- Middle gear of the two-stage drive that slows a 9,000 rpm motor to 1,200 rpm for a floor robot's sweeping roller.
- Runs loose on a fixed 3 mm steel pin. Heights below are along that pin.
- Motor side: acetal pinion, module 0.8, 13 teeth, shift +0.3, centre 22.0 mm away, teeth from 7.1 to 11.4 mm.
- Roller side: acetal gear, module 0.8, 30 teeth, shift −0.3, centre 17.2 mm away, teeth from 2.3 to 6.9 mm.
- The case stops it at 2.15 mm below and 11.6 mm above, and leaves a round room 36 mm across.
- Peak torque at the roller 0.1 N m; about 2,800 rpm on the pin.
- Greased once, for life, in a closed case.
- 100,000 a year.

The centres fix the teeth. 2 × 22.0 / 0.8 − 13 gives 42 for the wheel, and 2 × 17.2 / 0.8 − 30 gives 13 for the pinion. The shifts mirror the mating gears: +0.3 thickens the roots of the small pinion, −0.3 goes to the wheel.

At the peak the roller gear's 12 mm pitch radius sees 0.1 N m / 12 mm = 8.3 N. Over 4.6 mm of face that is under 10 MPa at the tooth root, so an unfilled plastic will do. PA6 runs against acetal on both sides, since unlike plastics wear each other less.

Both gears are one moulding, so no joint carries the torque. The pinion is 4.9 mm long and the wheel 4.2 mm. A recess thins the wheel to a 2 mm web between hub and rim, so it cools evenly and stays round. The bore is 3.1 mm, and the length of 9.1 mm leaves 0.35 mm of end play.

The model, in CadQuery:

```python
"""Roller cluster. z = 0 is the pinion's end face, at the height of 2.3 mm along the pin; z points to the wheel."""

import math
import cadquery as cq

THIN = 2


def polar(r, degrees, x=0, y=0):
    return x + r * math.cos(math.radians(degrees)), y + r * math.sin(math.radians(degrees))


def tan(degrees):
    return math.tan(math.radians(degrees))


SHIFT = 0.3
R_MODULE = 0.8
R_PINION = 13
R_CLUSTER = 42


def teeth(module, count, shift, z0, z1):
    """Involute spur teeth, 20 degrees, with backlash. A pinion has a tooth on +x, a wheel a gap."""
    pitch = module * count / 2
    base, tip, root = pitch * math.cos(math.radians(20)), pitch + module * (1 + shift), pitch - module * (1.25 - shift)
    involute = lambda r: math.tan(math.acos(base / r)) - math.acos(base / r)
    half = lambda r: math.degrees(module * (math.pi / 2 + 2 * shift * tan(20) - 0.1) / (2 * pitch) + involute(pitch) - involute(r))
    middle = (base + tip) / 2
    turn = 360 / count
    start = turn / 2 if shift < 0 else 0

    outline = cq.Workplane("XY", origin=(0, 0, z0)).moveTo(*polar(root, start - half(base)))
    for k in range(count):
        a = start + turn * k
        outline = (
            outline.lineTo(*polar(base, a - half(base)))
            .threePointArc(polar(middle, a - half(middle)), polar(tip, a - half(tip)))
            .lineTo(*polar(tip, a + half(tip)))
            .threePointArc(polar(middle, a + half(middle)), polar(base, a + half(base)))
            .lineTo(*polar(root, a + half(base)))
        )
        if k < count - 1:
            outline = outline.lineTo(*polar(root, a + turn - half(base)))
    return outline.close().extrude(z1 - z0)


CASE_LEVELS, CASE_FACE = (2.3, 7.2), 4

step = CASE_LEVELS[1] - CASE_LEVELS[0]
pinion = teeth(R_MODULE, R_PINION, SHIFT, 0, step).rotate((0, 0, 0), (0, 0, 1), 180)
wheel = teeth(R_MODULE, R_CLUSTER, -SHIFT, step, step + CASE_FACE + 0.2)
bore = cq.Workplane("XY").circle(3.1 / 2).extrude(10)
recess = cq.Workplane("XY", origin=(0, 0, step + THIN)).circle(13.4).circle(4).extrude(10 - step - THIN)

result = pinion.union(wheel).cut(bore).cut(recess)
```
